A 2.4 mm ASA boat deck has a service opening of 74 x 152 mm with 7 mm corners, closed by a gasketed plate. The deck is too thin to hold the plate's screws or to stay flat under the gasket, so a piece is needed beneath it.

Four M3 screws stand on a 74 x 172 mm pattern centred on the opening and reach 5.1 mm below the deck's underside. They are undone at each service, with access from above only. The whole opening must stay clear, since a 72 x 148 mm shelf passes through it. Along the boat, the deck's underside is flat for 46 mm forward of the opening's middle, and a foam block starts 51 mm aft of it. The space is damp; 300 are needed yearly.

Repeated opening from above rules out loose nuts and threads cut in plastic, so the frame carries M3 heat-set inserts in 4 mm holes. At 6 mm thick it takes an insert of full length, and the screw tips, 5.1 mm down, stay inside it.

It is routed from ASA sheet, the same plastic as the deck, so the two bond well and move together with heat. The insert holes are drilled. A laser is ruled out, because it would melt and char the edges of ASA this thick and give off hydrogen cyanide. The window matches the deck's opening at 74 x 152 mm and takes nothing from it. Outside it measures 92 x 186 mm. The 92 mm uses the flat of the deck up to its forward end and gives sides 9 mm wide; the ends are 17 mm wide because the screws stand there. At least 5 mm of plastic remains between each insert hole and the outer edge.

The model, in OpenSCAD:

```openscad
// Service frame. x runs along the boat from the opening's middle; z = 0 is the lower face, and the face at z = 6 is bonded to the deck's underside.

$fn = 96;

PLATE_W = 186;
PLATE_R = 7;
PLATE_PITCH = [74, 172];
SERVICE_L = 74;
SERVICE_W = 152;
FRAME_L = 92;
FRAME_T = 6;
INSERT_HOLE = 4;

outside = [FRAME_L, PLATE_W];
opening = [SERVICE_L, SERVICE_W];
pitch = PLATE_PITCH;

module rounded_rectangle(size, r) {
    offset(r) square([size[0] - 2 * r, size[1] - 2 * r], center = true);
}

module grid(pitch, x = 0, y = 0) {
    for (i = [-1, 1], j = [-1, 1])
        translate([x + i * pitch[0] / 2, y + j * pitch[1] / 2]) children();
}

linear_extrude(FRAME_T)
    difference() {
        rounded_rectangle(outside, PLATE_R);
        rounded_rectangle(opening, PLATE_R);
        grid(pitch) circle(d = INSERT_HOLE);  // for M3 heat-set inserts
    }
```
